The hub is the shaft on which a robot's wrist bends. It links a ring gear on one side to the wrist body on the other, and a second drive shaft runs through it.

Datum: the wrist bearing's front face, positive towards the gear.

- Bearing 50 × 66 × 8, from 0 to 8 mm.
- Lip seal on a 54 mm track, −4 to 0 mm.
- Wrist body face at −4.5 mm: 32 mm bore, 3.3 mm deep; M5 screws, six on 41; 3 mm dowels, two on 44.
- Ring gear: 32 mm bore, M4 screws, six on 40; 3 mm dowels, three on 44. It must clamp the bearing's inner ring through a shim of 0.8 to 1.2 mm. A second shim, 32 × 35.5 mm and 0.2 to 0.6 mm thick, fills the gap between gear and hub inside the screws.
- Inner shaft in two 15 × 28 × 7 bearings, starting at −4.5 and 10 mm.
- Peak torque about 100 N m; grease.
- 800 pieces yearly.

All its seats share one axis, so the hub is turned from C45 steel. The seal track is hardened against the lip, then track and seats are ground. The track's edge next to the bearing enters the seal first. A 0.3 mm chamfer like that on the other edges could cut the lip, so this edge is rounded to 0.6 mm and polished.

The 54 mm track doubles as the shoulder for the bearing, 1.4 mm wide inside the rounding. Behind it the 50 mm seat ends at 8.6 mm. That is past the bearing but short of the thinnest shim's face at 8.8 mm, so the gear always clamps the bearing and never bottoms on the hub. The gap of 0.2 to 0.6 mm that this leaves takes the second shim, picked 0.01 mm thinner than the gap; without it the screws would dish the gear.

A 32 mm spigot at each end centres wrist body and gear. The bore is 28 mm at both ends for the inner bearings and 25 mm between them, which gives each a shoulder.

Both screw circles are threaded right through the 13.1 mm body, set between each other. Three dowels back up the gear's screws. Alone they would carry 100/0.022/3 = 1.5 kN each, about 210 MPa in shear, which hardened pins bear. Soft ones to ISO 2338 can yield at about 150 MPa, so the pins are hardened ones to ISO 8734, 3 × 8 mm. The wrist body's two pins alone would carry more, 100/0.022/2 = 2.3 kN each or about 320 MPa, so they are the same hardened ones.

CAD program (OpenSCAD, mm):

```openscad
/* J5 hub. z runs along its axis towards the gear; the datum, the wrist bearing's front face, is at z = 44. */

$fn = 96;
eps = 0.01;

PLAY = 0.04;  // comes off every pilot
BEARING_6902 = [15, 28, 7];
J5_BEARING = [50, 66, 8];
J5_SEAL = [54, 61, 4];
SEAL_ROUND = 0.6;  // on the track's edge that enters the lip seal first; polished
RING_SHIM = [50.1, 54.5, 1];
CASE_IN = 44;
PLATE_OUT = 39.5;
HUB_PILOT = 32;
HUB_ENDS = [36.5, 61];
RING_NIP = 0.4;  // the J5 ring stands this far off its hub, so that it still clamps the bearing through the thinnest shim

// Screws and dowels: diameter of their circle, count, first angle, size
J5_RING_BOLTS = [40, 6, 0, 4];
// The dowels of ring and wrist body are hardened pins to ISO 8734
J5_RING_DOWELS = [44, 3, -14, 3];
WRIST_BOLTS = [41, 6, 30, 5];
WRIST_DOWELS = [44, 2, 14, 3];
dowel_grip = 4;

start = HUB_ENDS[0];
end = HUB_ENDS[1];
seat = BEARING_6902[1] / 2;
wide = BEARING_6902[2];
face = CASE_IN + J5_BEARING[2] + RING_SHIM[2] - RING_NIP;
edge = 0.3;  // lead-in on every square outer corner

pilot = (HUB_PILOT - PLAY) / 2;
track = J5_SEAL[0] / 2;
journal = J5_BEARING[0] / 2;
bore = 25 / 2;

module spots(joint) {
    for (k = [0 : joint[1] - 1])
        rotate([0, 0, joint[2] + 360 * k / joint[1]])
            translate([joint[0] / 2, 0, 0])
                children();
}

module turned() {
    rotate_extrude()
        polygon(concat(
            // outside, upwards
            [
                [pilot - edge, start], [pilot, start + edge],
                [pilot, PLATE_OUT],
                [track - edge, PLATE_OUT], [track, PLATE_OUT + edge]
            ],
            [for (a = [0 : 7.5 : 90])
                [track - SEAL_ROUND + SEAL_ROUND * cos(a), CASE_IN - SEAL_ROUND + SEAL_ROUND * sin(a)]],
            [
                [journal, CASE_IN],
                [journal, face - edge], [journal - edge, face],
                [pilot, face],
                [pilot, end - edge], [pilot - edge, end]
            ],
            // inside, downwards
            [
                [seat + edge, end], [seat, end - edge],
                [seat, end - wide],
                [bore + edge, end - wide], [bore, end - wide - edge],
                [bore, PLATE_OUT + wide + edge], [bore + edge, PLATE_OUT + wide],
                [seat, PLATE_OUT + wide],
                [seat, start + edge], [seat + edge, start]
            ]
        ));
}

// Threads are drawn at their major diameter, through the flange
module tapped(bolts) {
    spots(bolts)
        translate([0, 0, PLATE_OUT - eps])
            cylinder(d = bolts[3], h = face - PLATE_OUT + 2 * eps);
}

// Reamed holes, tight on the dowels, down from z = 0
module dowelled(dowels) {
    r = (dowels[3] - 0.02) / 2;
    deep = dowel_grip + 2;
    spots(dowels)
        rotate_extrude()
            polygon([[0, eps], [0, -deep - r * tan(20)], [r, -deep], [r, eps]]);
}

difference() {
    turned();
    tapped(J5_RING_BOLTS);
    tapped(WRIST_BOLTS);
    translate([0, 0, face])
        dowelled(J5_RING_DOWELS);
    translate([0, 0, PLATE_OUT])
        mirror([0, 0, 1])
            dowelled(WRIST_DOWELS);
}
```
